When a robot turns too far, a lug on it strikes a swinging dog. The dog sits on an upright shaft, and this part guides that shaft.

Measured from the shaft's axis and the top of the base plate:

- Shaft: 69.8 mm in diameter, turning 32° either way in grease. It has a 42 mm waist from 7 to 53 mm up, and must not lift out.
- Dog: its underside is 63.4 mm up.
- Plate: wear steel, 25 mm thick; the post must become one with it.
- Room: the passing lug comes within 54 mm on the robot's side. Screw heads 18 mm across stand 58 mm to the left and right.
- Load: about 115 kN sideways at the dog's mid-height, in a rare overrun.

100 a year.

I want a stout block with one long bore. Square bar of 90 mm, sawn to 63 mm, fits between the screw heads and stays 9 mm clear of the lug. It leaves 0.4 mm under the dog.

The 70 mm bore gives the shaft 0.2 mm of play and leaves walls of 10 mm at the thinnest. The shaft touches it only above and below the waist. In an overrun the upper 9.4 mm of the bore, below its lead-in, take 115 kN × 72 / 54 = 153 kN, or 153,000 / (70 × 9.4) = 233 MPa. S355 bears that, and it welds to the plate, which a harder steel would do less willingly.

An M8 thread goes through one wall 12 mm above the foot. Its screw reaches into the shaft's waist, so the shaft turns freely but can't climb out.

The model, in build123d:

```python
"""Stop post."""

import math
from typing import NamedTuple
from build123d import *

X, Y, Z = Vector(1, 0, 0), Vector(0, 1, 0), Vector(0, 0, 1)
SIDES = (1, -1)  # left, right
STOCK = 4  # on cast faces that are machined
LEAD_IN = 0.6
DOWEL_FLOAT = 0.4  # each way along a lid's slot
DRILL_POINT = 0.3
PITCH = {3: 0.5, 4: 0.7, 5: 0.8, 6: 1, 8: 1.25, 10: 1.5, 12: 1.75, 14: 1, 16: 2, 24: 3, 32: 1.5}


class Holes(NamedTuple):
    """Holes whose mouths lie at spots and look along way. kind: plain, pointed (blind), reamed, reamed blind, tapped (blind) or tapped through. sink: a counterbore's diameter and depth. runout: pitches drilled past a blind thread."""

    name: str
    way: Vector
    spots: list
    d: float
    depth: float
    kind: str = "plain"
    sink: tuple = ()
    runout: float = 2


class Seat(NamedTuple):
    """A stepped bore: (diameter, depth, diameter that is open before machining) for each step. A step of depth 0 faces off the stock that lies over the centre."""

    name: str
    way: Vector
    centre: tuple
    steps: list
    over: float = 0


class Flat(NamedTuple):
    """A face that is milled right across."""

    name: str
    way: Vector
    centre: tuple
    length: float
    width: float
    over: float = STOCK


class Flank(NamedTuple):
    """A face that the side of an end mill makes, from way down to its lower edge, start to end. It looks along facing."""

    name: str
    way: Vector
    start: Vector
    end: Vector
    facing: Vector
    height: float
    bulge: float = 0
    over: float = 14

    def edge(self, gap=0):
        """The lower edge, or the line or arc that lies gap in front of it."""
        if not self.bulge:
            return Edge.make_line(self.start + self.facing * gap, self.end + self.facing * gap)
        crown = (self.start + self.end) / 2 + self.facing * self.bulge
        centre = Edge.make_three_point_arc(self.start, crown, self.end).arc_center
        return Edge.make_three_point_arc(*[point + (point - centre).normalized() * gap for point in (self.start, crown, self.end)])


class DowelSlot(NamedTuple):
    """A lid's blind slot for its second dowel. It points at the first, so that the distance between the two may stray."""

    name: str
    way: Vector
    first: Vector
    second: Vector
    width: float
    depth: float

    def mouth(self, inset=0):
        return Plane(self.second, x_dir=self.second - self.first, z_dir=self.way) * belt([(s * DOWEL_FLOAT, 0, self.width / 2) for s in SIDES], inset)


def on(way, x=0, y=0, z=0, turn=0):
    """A place whose z runs along way."""
    across = Y if abs(way.X) > 1e-6 else X
    return Location(Plane((x, y, z), x_dir=across, z_dir=way)) * Rot(0, 0, turn)


def polar(radius, angle, z=0):
    return Vector(radius * math.cos(math.radians(angle)), radius * math.sin(math.radians(angle)), z)


STOP_PLATE = (140, 25)
STOP_POST = (90, 63)
STOP_SHAFT_D = 70
STOP_WAIST = (42, 32, 78)


def belt(rounds, inset=0):
    """The sketch inside a belt."""
    rounds = [(Vector(u, v), r - inset) for u, v, r in rounds]
    ahead = rounds[1:] + rounds[:1]
    leaves = [math.degrees(math.atan2((b - a).Y, (b - a).X) - math.acos((r - s) / (b - a).length)) for (a, r), (b, s) in zip(rounds, ahead)]
    with BuildSketch() as sketch:
        with BuildLine():
            for k, ((a, r), (b, s)) in enumerate(zip(rounds, ahead)):
                sweep_angle = (leaves[k] - leaves[k - 1]) % 360 - 360 * (r < 0)
                ThreePointArc(*[a + polar(r, leaves[k - 1] + sweep_angle * share) for share in (0, 0.5, 1)])
                Line(a + polar(r, leaves[k]), b + polar(s, leaves[k]))
        make_face()
    return sketch.sketch.face()


def broken(profile, edge=LEAD_IN):
    """A turned profile as (radius, z), with its square outside corners chamfered."""
    points = [Vector(d / 2, z) for d, z in profile]
    sense = sum(a.cross(b).Z for a, b in zip(points, points[1:] + points[:1]))
    result = []
    for before, corner, after in zip(points[-1:] + points, points, points[1:] + points[:1]):
        a, b = corner - before, after - corner
        size = min(edge, 0.4 * a.length, 0.4 * b.length)
        if size and corner.X and a.cross(b).Z * sense > 0 and abs(a.dot(b)) < 1e-6:
            result += [corner - a.normalized() * size, corner + b.normalized() * size]
        else:
            result.append(corner)
    return [(p.X, p.Y) for p in result]


def turned(profile, edge=LEAD_IN):
    with BuildPart() as part:
        with BuildSketch(Plane.XZ):
            Polygon(*broken(profile, edge), align=None)
        revolve(axis=Axis.Z)
    return part.part


def stepped(start, outside, inside=((0, None),)):
    """A turned profile from steps (diameter, up to z); the last inside step runs to the end."""
    def run(steps):
        ends = [outside[-1][1] if z is None else z for _, z in steps]
        return [(d, z) for (d, _), z0, z1 in zip(steps, [start] + ends, ends) for z in (z0, z1)]

    return run(outside) + run(inside)[::-1]


def mouths(seat):
    """The edges of a seat that get a lead-in, as (diameter, depth)."""
    tops = [0] + [depth for _, depth, _ in seat.steps]
    wider = [math.inf] + [d for d, _, _ in seat.steps]
    return [(d, top) for (d, depth, _), top, last in zip(seat.steps, tops, wider) if depth > top and last > d + 4]


def cutters(cut):
    """The room that a seat, a flat, a flank, a slot or a set of holes takes."""
    if isinstance(cut, DowelSlot):
        return [Solid.extrude(cut.mouth(), -cut.way * cut.depth)]
    if isinstance(cut, Flank):
        near, far = cut.edge(), cut.edge(cut.over)
        return [Solid.extrude(Face(Wire([near, far, *(Edge.make_line(near @ end, far @ end) for end in (0, 1))])), cut.way * cut.height)]
    if isinstance(cut, Flat):
        return [on(cut.way, *cut.centre) * Solid.make_box(cut.length, cut.width, cut.over + 1, Plane((-cut.length / 2, -cut.width / 2, 0)))]
    if isinstance(cut, Seat):
        top, profile = -cut.over - 1, []
        for d, depth, _ in cut.steps:
            mouth = max(top, 0)
            if (d, mouth) in mouths(cut):
                profile += [(d + 2 * LEAD_IN, -top), (d + 2 * LEAD_IN, -mouth), (d, -mouth - LEAD_IN)]
            else:
                profile.append((d, -top))
            profile.append((d, -depth))
            top = depth
        return [on(cut.way, *cut.centre) * turned(list(dict.fromkeys([(0, cut.over + 1), *profile, (0, -top)])), 0)]
    steps = [(cut.sink[0], -cut.sink[1])] if cut.sink else []
    steps.append((cut.d, -cut.depth))
    if cut.kind == "tapped":
        steps.append((cut.d - PITCH[cut.d], -cut.depth - cut.runout * PITCH[cut.d]))
    profile = stepped(0.5, steps)
    if cut.kind == "pointed":
        profile[-2] = (0, -cut.depth - DRILL_POINT * cut.d)
    hole = turned(profile, 0)
    return [on(cut.way, *spot) * hole for spot in cut.spots]


def machine(*cuts):
    """Cuts seats, flats and holes into the part that is being built."""
    if cuts:
        add([room for cut in cuts for room in cutters(cut)], mode=Mode.SUBTRACT)


def plate(length, width, thickness, radius=0, holes=(), d=0, edge=0):
    with BuildPart() as part:
        with BuildSketch():
            RectangleRounded(length, width, radius) if radius else Rectangle(length, width)
            if holes:
                with Locations(*holes):
                    Circle(d / 2, mode=Mode.SUBTRACT)
        extrude(amount=thickness)
        if edge:
            chamfer([rim for face in part.faces().filter_by(Plane.XY) for rim in face.outer_wire().edges()], edge)
    return part.part


POST_BORES = [Seat("shaft bore", way, (0, 0, z), [(STOP_SHAFT_D, STOP_POST[1] / 2 + 1, 0)]) for way, z in ((Z, STOP_POST[1]), (-Z, 0))]
KEEPER_THREAD = Holes("keeper thread", -X, [(-STOP_POST[0] / 2, 0, STOP_WAIST[1] - STOP_PLATE[1] + 5)], 8, 12, "tapped through")  # its screw reaches into the waist and keeps the shaft in

side, height = STOP_POST
with BuildPart() as part:
    add(plate(side, side, height))
    machine(*POST_BORES, KEEPER_THREAD)

result = part.part
```
